At the end of a telescopic thigh link, this fitting joins the link's rod to a pivot on the thigh band. The rod is 15.9 mm in diameter, with a 4 mm cross hole 17 mm from its end. The leg must be able to twist 30 degrees each way against the rod and then stop, and the rod must never pull out.

The pivot is an 8 mm shoulder screw, square to the rod, with 16 mm between its head and the band's boss. It swings freely there. The boss is 24 mm across at its face, and 1 mm wider for each millimetre behind it. The hip drive pushes up to 250 N fore and aft, square to the pivot's axis. The same fitting also ends two struts at the back, where an M8 screw clamps its eye. Forty a year, for an assembly worn all day.

Rod, socket and eye share an axis, so the piece is turned from 24 mm 7075 bar. The pivot end is a ball with two milled flats, 15.8 mm apart, which fit the 16 mm shoulder. Its 10 mm bore takes a plain bush for the 8 mm screw. The flats reach 15 mm from the pivot, where the full 24 mm body begins and stands 4 mm past the boss's face. The boss has a radius of 14 mm there, so with flats of only 14 mm the two would touch and rub; 15 mm leaves a gap of about 1 mm.

The rod turns in a socket 16 mm wide and 30 mm deep, whose floor is 25 mm from the pivot. One slot does both other jobs. It is 4.2 mm wide, 42 mm from the pivot, and a 4 mm pin in the rod's cross hole stands in it. The pin can't move along the slot's narrow width, so the rod stays in. With its tip 11 mm from the axis, a slot length of 14.5 mm stops it at 30 degrees each way.

The slot is cut through one side only, in line with the pivot's axis. Fore-and-aft bending hardly loads that side: 250 N × 42 mm gives about 11 MPa at most in that section, a quarter turn away from the slot.

CAD program (FreeCAD, mm):

```python
"""End fitting. The rod turns in it, as far as the pin can go in the slot."""

from math import cos, radians, sin

import FreeCAD as App
import Part
from FreeCAD import Vector

EYE_D = 24
EYE_W = 15.8
EYE_BORE = 10
EYE_FLAT = 15  # from the pivot: the full body beyond clears the band's boss by 1
FITTING_L = 55
SOCKET = 30
ROD_D = 16
TWIST = 30
TWIST_AT = 42
TWIST_TIP = 11


def chamfer_rim(shape, d, z, size):
    """Chamfers the round edge of diameter d at height z."""
    rim = [
        e for e in shape.Edges
        if isinstance(e.Curve, Part.Circle)
        and abs(e.Curve.Radius - d / 2) < 1e-6
        and abs(e.Curve.Center.z - z) < 1e-6
    ]
    return shape.makeChamfer(size, rim)


def eye(body):
    """A ball end about the origin, with two flats and a bore along y."""
    ball = Part.makeSphere(EYE_D / 2, Vector(0, 0, 0), Vector(0, 0, 1), -90, 0, 360)
    body = body.fuse(ball).removeSplitter()
    for y in (-EYE_W / 2 - 10, EYE_W / 2):
        body = body.cut(Part.makeBox(30, 10, 30, Vector(-15, y, EYE_FLAT - 30)))
    lead = 0.3
    body = body.cut(Part.makeCylinder(EYE_BORE / 2, EYE_D, Vector(0, -EYE_D / 2, 0), Vector(0, 1, 0)))
    return body.cut(Part.makeCone(EYE_BORE / 2, EYE_BORE / 2 + lead, lead,
                                  Vector(0, EYE_W / 2 - lead, 0), Vector(0, 1, 0)))


def slot_face(width, height, z):
    """A slot along x in the XZ plane, centred at height z."""
    r = height / 2
    x = width / 2 - r
    return Part.Face(Part.Wire([
        Part.LineSegment(Vector(-x, 0, z - r), Vector(x, 0, z - r)).toShape(),
        Part.Arc(Vector(x, 0, z - r), Vector(x + r, 0, z), Vector(x, 0, z + r)).toShape(),
        Part.LineSegment(Vector(x, 0, z + r), Vector(-x, 0, z + r)).toShape(),
        Part.Arc(Vector(-x, 0, z + r), Vector(-x - r, 0, z), Vector(-x, 0, z - r)).toShape(),
    ]))


slot = 2 * TWIST_TIP * sin(radians(TWIST)) + 4 * cos(radians(TWIST))

part = Part.makeCylinder(EYE_D / 2, FITTING_L)
part = part.cut(Part.makeCylinder(ROD_D / 2, SOCKET, Vector(0, 0, FITTING_L - SOCKET)))
part = chamfer_rim(part, EYE_D, FITTING_L, 0.8)
part = chamfer_rim(part, ROD_D, FITTING_L, 0.5)
part = eye(part)
part = part.cut(slot_face(slot, 4.2, TWIST_AT).extrude(Vector(0, EYE_D, 0)))

result = part.removeSplitter()
Part.show(result)
```
